This body of a fanless 1 kW servo motor joins two end shields, 136 mm apart, and sheds about 120 W of winding heat at 100 °C.

Datum is the front joint face, on the axis. The stator is a steel stack, 120.2 mm across and 80 mm long, starting at 22 mm. The front shield's spigot needs a 118 mm bore and the rear one 120 mm, both 5 mm deep. Each shield has four M6 screws, at (35.2, 58.4) and its quarter turns. M8 bolts with 13 mm heads pass all four corners, 72.5 mm from the axis. A 40 mm square socket block seats 65 mm below the axis, centred at 115 mm. From its centre, across and rearward, M4 screws sit at (±11, 0) and (-4, -9), and a 12 mm lead hole at (0, 6). The block earths the housing through a 31 mm round land at its centre, which must meet bare metal. Width limit: 133 mm.

Peak torque is 20 N m, at up to 100 °C. Annual need: 4,000.

A constant section with many grooves suits an extrusion, here 6063-T6, sawn, bored in one chucking, tapped and painted black. The bores, joint faces, threads and a 32 mm circle under the block's land are masked from the paint, the circle because the motor's earth passes there. The section is a cross, so the M8 heads can run down the corner notches.

The stator is held by shrinkage alone. Of the 0.2 mm grip, 11e-6 × 80 × 120 = 0.106 mm goes at 100 °C, and the rest carries the torque. The stack enters from the rear and stops on the 1 mm step where the 120 mm bore meets the 118 mm one.

Cooling grooves 2.5 mm wide at 5.5 mm pitch go up to 7 mm deep, following the bore so that about 3 mm of wall remains. Over the M6 threads they are only 1.2 mm deep, which leaves 2.4 mm of metal. The socket side keeps a plain band about 41 mm wide for the block's gasket. The M4 holes and the lead hole all lie behind the stack, which ends at 102 mm.

The part in CadQuery (millimetres):

```python
"""Housing: z runs rearward from the front joint face, and -y is down. STACK_AT and POWER_AT count from the motor's mounting face, which lies FLANGE ahead of that joint."""

from math import acos, cos, radians, sin, sqrt, tan
import cadquery as cq

FRAME = 130
HALF = FRAME / 2
ARM, NOTCH = 42, 49  # the cross: half the width of an arm, and where the flat between two arms begins
FLANGE = 14
HOUSING_LENGTH = 136
TIE = (35.2, 58.4)  # shield screws, one beside each notch
LEAD_IN = 0.5
PITCH = {3: 0.5, 4: 0.7, 5: 0.8, 6: 1, 8: 1.25}
DRILL_POINT = 140
GROOVE_PITCH, GROOVE, GROOVE_COUNT = 5.5, 2.5, 15
GROOVE_ROOT, GROOVE_SHALLOW, GROOVE_DEEPEST = 63, 1.2, 7
PAD = 20  # half the plain band under the rating label and the socket block
FLUTES, FLUTE, FLUTE_DEPTH = (53, 57, 61), 1.8, 1  # in the walls of each notch
FRONT_BORE = 118
STATOR_BORE = 120
TIE_THREAD, TIE_DRILL = 11, 14
LEAD_HOLE, LEAD_HOLE_AT, EARTH_AT = 12, (0, 6), (-4, -9)  # across and along, from the socket's middle
BLOCK_SCREWS = [(-11, 0), (11, 0)]  # tapped right through, inside the block's gasket
STACK_AT = 36
POWER_AT = 129


def turned(point, angle):
    c, s = cos(radians(angle)), sin(radians(angle))
    return (point[0] * c - point[1] * s, point[0] * s + point[1] * c, *point[2:])


def pinwheel(point):
    return [turned(point, 90 * k) for k in range(4)]


def outline(corners):
    """A closed wire through corners (x, y, radius)."""
    points = [cq.Vector(x, y) for x, y, _ in corners]
    rounds = []
    for before, corner, after, c in zip(points[-1:] + points, points, points[1:] + points, corners):
        u, v = (before - corner).normalized(), (after - corner).normalized()
        half, radius = acos(max(u.dot(v), -1)) / 2, c[2]
        middle = corner + (u + v).normalized() * (radius * (1 / sin(half) - 1))
        rounds.append((corner + u * (radius / tan(half)), middle, corner + v * (radius / tan(half))))
    last = rounds[-1][2]
    wire = cq.Workplane("XY").moveTo(last.x, last.y)
    for start, middle, end in rounds:
        wire = wire.lineTo(start.x, start.y).threePointArc((middle.x, middle.y), (end.x, end.y))
    return wire.close()


def half_section(corners):
    """Corners (radius, z) of a turned shape."""
    return cq.Workplane("XZ").polyline(corners).close()


def blind_thread(size, thread, drill):
    """What a tapped blind hole takes away, from z = 0 down."""
    core = (size - PITCH[size]) / 2
    return half_section([(0, 0), (size / 2, 0), (size / 2, -thread), (core, -thread), (core, -drill), (0, -drill - core / tan(radians(DRILL_POINT / 2)))]).revolve(360, (0, 0), (0, 1))


TIES = pinwheel(TIE)


def socket_side(distance, along):
    """A plane that faces the way the sockets point; its y runs along the motor's axis."""
    return cq.Plane(origin=(0, -distance, along), xDir=(1, 0, 0), normal=(0, -1, 0))


def housing_outline():
    """The extruded section: cooling grooves on every side, shallow over the screws, with a land in the middle that is a wide band on the socket side."""
    corners = []
    for side in range(4):
        edge = [(ARM, NOTCH, 1)]
        for at in FLUTES:
            edge += [(ARM, at - FLUTE / 2, 0.4), (ARM - FLUTE_DEPTH, at - FLUTE / 2, 0.4), (ARM - FLUTE_DEPTH, at + FLUTE / 2, 0.4), (ARM, at + FLUTE / 2, 0.4)]
        edge.append((ARM, HALF, 1))
        top = []
        for k in range(GROOVE_COUNT):
            x = ((GROOVE_COUNT - 1) / 2 - k) * GROOVE_PITCH
            if abs(x) < (PAD if side == 2 else GROOVE):
                continue
            shallow = abs(x - TIE[0]) < GROOVE_PITCH or k == GROOVE_COUNT - 1
            floor = HALF - GROOVE_SHALLOW if shallow else max(round(sqrt(GROOVE_ROOT**2 - max(abs(x) - GROOVE / 2, 0) ** 2), 1), HALF - GROOVE_DEEPEST)
            root = 0.6 if shallow else 1
            top += [(x + GROOVE / 2, HALF, 0.5), (x + GROOVE / 2, floor, root), (x - GROOVE / 2, floor, root), (x - GROOVE / 2, HALF, 0.5)]
        corners += [turned(p, 90 * side) for p in edge + top + [(-x, y, r) for x, y, r in reversed(edge)]]
    return corners


HOUSING_BORE = [(STATOR_BORE / 2 + LEAD_IN, HOUSING_LENGTH), (STATOR_BORE / 2, HOUSING_LENGTH - 2 * LEAD_IN), (STATOR_BORE / 2, STACK_AT - FLANGE),
                (FRONT_BORE / 2, STACK_AT - FLANGE), (FRONT_BORE / 2, 2 * LEAD_IN), (FRONT_BORE / 2 + LEAD_IN, 0)]

housing = outline(housing_outline()).extrude(HOUSING_LENGTH)
housing = housing.cut(half_section([(0, HOUSING_LENGTH), *HOUSING_BORE, (0, 0)]).revolve(360, (0, 0), (0, 1)))

rear_thread = blind_thread(6, TIE_THREAD, TIE_DRILL)
front_thread = rear_thread.mirror("XY")
for x, y in TIES:
    housing = housing.cut(rear_thread.translate((x, y, HOUSING_LENGTH))).cut(front_thread.translate((x, y, 0)))

socket_holes = (
    cq.Workplane(socket_side(HALF, POWER_AT - FLANGE))
    .pushPoints([LEAD_HOLE_AT])
    .circle(LEAD_HOLE / 2)
    .pushPoints([EARTH_AT, *BLOCK_SCREWS])
    .circle(4 / 2)
    .extrude(-12)
)
housing = housing.cut(socket_holes)

result = housing
```
